- Job: keeps splashes out of a robot joint's turning seam. It holds a slit plastic slide ring shut and covers the slit.
- Slide ring: Ø89.4 outside, slit 0.4 mm wide at 45°. Measured from the end face of the port, it runs from 1.6 mm before the face to 8.2 mm behind it.
- The seat's shoulders stand 1.8 mm before that face and 8.5 mm behind it.
- The barrel beside it is Ø91; the ring may stand up to 1.5 mm above that.
- The joint turns at 180°/s, so the pressure on the slide ring stays under 10 kPa.
- It goes on after the seam is screwed together, over a body of up to Ø128.
- Steam, coffee, wiping; some gear grease.
- 9,000 a year.

The ring has to grip lightly and still stretch over Ø128, so it is a plain band of moulded NBR, which also stands grease. I make the bore Ø87.4, 2 mm under the slide ring. Fitted, it is stretched by 2 / 87.4 = 2.3 %. With a modulus of about 5 MPa and a thickness of 1.8 mm, it presses with 5 × 0.023 × 1.8 / 44.7 = 0.005 MPa, or 5 kPa, half of what is allowed.

Going over Ø128 stretches it by 46 % for a moment, which this rubber takes. The band is 10.1 mm long in a seat of 10.3, so it covers the whole slit and can't wander. On the slide ring it measures about Ø93 and stands 1 mm above the barrel. A plain section needs no undercut in the mould.

The part in CadQuery (millimetres):

```python
"""Large flat ring. Drawn at its free size, from the port's end face at z = 0, with Z pointing into the port. On its slide ring it is stretched by 2.3 %, presses with 5 kPa and stands 1 out of its seat."""

import cadquery as cq

RING_SEAT, SLIDE_RING_T, FLAT_RING_T = 1.3, 0.5, 1.8
RING_GRIP = 1  # so much a side the rubber band is moulded smaller than its slide ring
RING_LAP = 1.6  # both rings reach across the seam

r = 45.5  # barrel
band = 8.5  # length of the ring seat
seat_r = r - RING_SEAT

bore = seat_r + SLIDE_RING_T - RING_GRIP
ring = (
    cq.Workplane("XY", origin=(0, 0, -RING_LAP))
    .circle(bore + FLAT_RING_T)
    .circle(bore)
    .extrude(RING_LAP + band)
)

result = ring
```
